- Deck of a submersible crawler: it closes the electronics bay and carries camera lift and rear camera.
- Datum: centre of its top face, x right, y forward.
- Hull below: 94 × 320 mm, opening 64 × 292 with a cord seal round it; M4 threads at x ±40.5, y −146, −104, −35, 25, 84, 146.
- M4 screws from above, reaching in 6 mm: rear housing (±30.5, −153), (±30.5, −141), (−12, −112); lift (±28, −44), (±28, −4), (±22, −91); screw support (±8, 96); rubber stops (±18, 140).
- Leads with plugs up to 10 mm pass at (0, −136), (22, −113), (0, −85), under those units.
- Two slide strips, 72 × 8 mm, at x ±13, y 53, each held by two M3 screws at y 21.5 and 84.5, which reach in 5 mm below the strip.
- A magnet travels 1.5 above the deck, y 30 to 73. Dry sensors, 62 × 8 × 2.7 in all, must lie within 3 mm of it.
- 1 bar either way. 150 a year.

Thickness comes from the threads. An M4 screw reaching in 6 mm needs a hole about 9.2 mm deep with its drill point, and none may break through into the dry bay. At 11 mm some 1.8 mm remains.

That is too thick for the sensors, so a pocket of 14 × 70 mm from below leaves 1.5 mm over them and puts them 3 mm from the magnet. Aluminium lets the field through. One bar on this thin floor gives about 6.5 MPa.

The three lead holes are 10.5 mm, each with an O-ring groove round it on the deck, so every unit seals its own lead. At 10 mm they would leave a 10 mm plug no play, and anodising would narrow them further; 10.5 mm lets it pass and still leaves 1.4 mm of land inside each groove. The slide strips lie in slots 1 mm deep, which take the side load off their screws. The hull's screw heads sit in counterbores.

It is milled from 6061 and hard-anodised: the sealing face and pocket first, then the deck.

CAD program (build123d, mm):

```python
"""Top cover; z = 0 on its underside, so the brief's datum is at z = 11."""

import math
from build123d import *

Z = Vector(0, 0, 1)
BOTH = (-1, 1)


def polar(radius, angle):
    return radius * math.cos(math.radians(angle)), radius * math.sin(math.radians(angle))


def on(face, pattern, lift=0):
    return [face * Pos(u, v, lift) for u, v in pattern]


def up(z):
    return Pos(0, 0, z)


FLIP = Rot(180, 0, 0)
PITCH = {2: 0.4, 2.5: 0.45, 3: 0.5, 4: 0.7, 5: 0.8, 6: 1, 8: 1.25, 10: 1.5}  # ISO 261
TAP_DRILL = {2: 1.6, 2.5: 2.05, 3: 2.5, 4: 3.3, 5: 4.2, 6: 5, 8: 6.8, 10: 8.5}
CLEARANCE = {2: 2.4, 2.5: 2.9, 3: 3.4, 4: 4.5, 5: 5.5, 6: 6.6, 8: 9}  # ISO 273
GLAND = {1: (1.3, 0.8), 1.5: (2.1, 1.15), 2: (2.7, 1.5)}  # ISO 3601 groove width and depth, by cord
BODY_X = 47
BODY_Y = 160
BODY_CORNER = 6
TOP_T = 11
TOP_SCREWS = [(s * 40.5, y) for s in BOTH for y in (-146, -104, -35, 25, 84, 146)]  # in reach when the lift is up, driven or wound by hand
REAR_SCREWS, REAR_LONG_SCREW = [(s * 30.5, y) for s in BOTH for y in (7, 19)], [(-12, 48)]
REAR_WIRES, HEAD_SOCKET = (0, 24), (22, 47)
ARM_ANGLE = 3
LIFT_RANGE = 55
UPPER_PIVOT = Vector(0, -84, 44)
ARM_WAY = Vector(0, *polar(1, ARM_ANGLE))
SCREW_Z = 18
LIFT_SCREWS, LIFT_WIRES = [(s * 28, y) for s in BOTH for y in (-44, -4)], (0, -85)
CHEEK_SCREWS = [(s * 22, -91) for s in BOTH]
SUPPORT_Y = 96
SUPPORT_SCREWS = [(-8, 0), (8, 0)]
CRANK = 50
LINK_L = 111
CROSS_PIN = UPPER_PIVOT + CRANK * ARM_WAY
RAISED_PIN = UPPER_PIVOT + Vector(0, *polar(CRANK, ARM_ANGLE + LIFT_RANGE))
NUT_ENDS = [pin.Y + math.sqrt(LINK_L**2 - (pin.Z - SCREW_Z) ** 2) for pin in (CROSS_PIN, RAISED_PIN)]
RAIL_L = 72
RAIL_W = 8
RAIL_SUNK = 1
RAILS, RAIL_SCREWS = [Pos(s * 13, 53) * Rot(0, 0, 90) for s in BOTH], [(-31.5, 0), (31.5, 0)]
SENSOR_Y = sum(NUT_ENDS) / 2
SENSOR_RECESS = 9.5
REST_PADS = [(s * 18, 140) for s in BOTH]


def section(*points):
    """Half section of a round piece: corners (diameter, z), or (diameter, z, chamfer)."""
    spots, outline = [Vector(p[0] / 2, 0, p[1]) for p in points], []
    for k, (point, spot) in enumerate(zip(points, spots)):
        if len(point) > 2 and point[2]:
            outline += [spot + (other - spot).normalized() * point[2] for other in (spots[k - 1], spots[(k + 1) % len(spots)])]
        else:
            outline.append(spot)
    return Face(Wire.make_polygon(outline))


def cut(places, tool):
    with Locations(*places):
        add(tool, mode=Mode.SUBTRACT)


def bore(places, *steps, lead=0, point=False):
    """Stepped holes, (diameter, depth) from the mouth inward."""
    outline, depth = [(0, 0), (steps[0][0] + 2 * lead, 0)], lead
    for k, (d, end) in enumerate(steps):
        outline += [(d, -depth)] * bool(k or lead) + [(d, -end)]
        depth = end
    tip = steps[-1][0] / 2 / math.tan(math.radians(59)) if point else 0
    cut(places, Solid.revolve(section(*outline, (0, -depth - tip)), 360, Axis.Z))


def tap(places, d, engaged):
    """Blind tapped holes for screws that reach in by engaged."""
    thread = engaged + 1.5 * PITCH[d]
    bore(places, (d, thread), (TAP_DRILL[d], thread + 1.6 * PITCH[d]), point=True)


def pocket(places, sketch, depth):
    cut(places, Solid.extrude(sketch.face(), -depth * Z))


def seal_groove(places, line, cord):
    """Face groove for an O-ring; line(grow) is the area inside its centre line, grown by so much."""
    width, depth = GLAND[cord]
    pocket(places, line(width / 2).face() - line(-width / 2).face(), depth)


def rounded(size, grow=0):
    with BuildSketch(mode=Mode.PRIVATE) as area:
        RectangleRounded(size[0] + 2 * grow, size[1] + 2 * grow, size[2] + grow)
    return area.sketch


def slot(length, width):
    with BuildSketch(mode=Mode.PRIVATE) as area:
        SlotOverall(length, width)
    return area.sketch


def ring_line(inside, cord):
    return lambda grow: Face(Wire.make_circle((inside + cord) / 2 + grow))


def body_plan():
    with BuildSketch(mode=Mode.PRIVATE) as area:
        Rectangle(2 * BODY_X, 2 * BODY_Y)
        chamfer(area.vertices(), BODY_CORNER)
    return area.sketch


DECK_WIRES = [(REAR_WIRES[0], REAR_WIRES[1] - BODY_Y), (HEAD_SOCKET[0], HEAD_SOCKET[1] - BODY_Y), LIFT_WIRES]

deck = up(TOP_T)
with BuildPart() as cover:
    extrude(body_plan(), TOP_T)
    chamfer(cover.edges().group_by(Axis.Z)[-1], 1.5)
    bore(on(deck, TOP_SCREWS), (8, 4.5), (CLEARANCE[4], TOP_T))
    bore(on(deck, DECK_WIRES), (10.5, TOP_T))  # the leads' plugs, up to 10 across, pass one after another
    seal_groove(on(deck, DECK_WIRES), ring_line(14, 2), 2)
    pocket([deck * rail for rail in RAILS], slot(RAIL_L + 0.4, RAIL_W + 0.2), RAIL_SUNK)
    tap([place for rail in RAILS for place in on(deck * rail, RAIL_SCREWS, -RAIL_SUNK)], 3, 5)
    pocket([Pos(0, SENSOR_Y) * FLIP], rounded((14, 70, 6.5)), SENSOR_RECESS)
    tap(on(deck * Pos(0, -BODY_Y), REAR_SCREWS + REAR_LONG_SCREW) + on(deck, LIFT_SCREWS + CHEEK_SCREWS + REST_PADS) + on(deck * Pos(0, SUPPORT_Y), SUPPORT_SCREWS), 4, 6)

result = cover.part
```
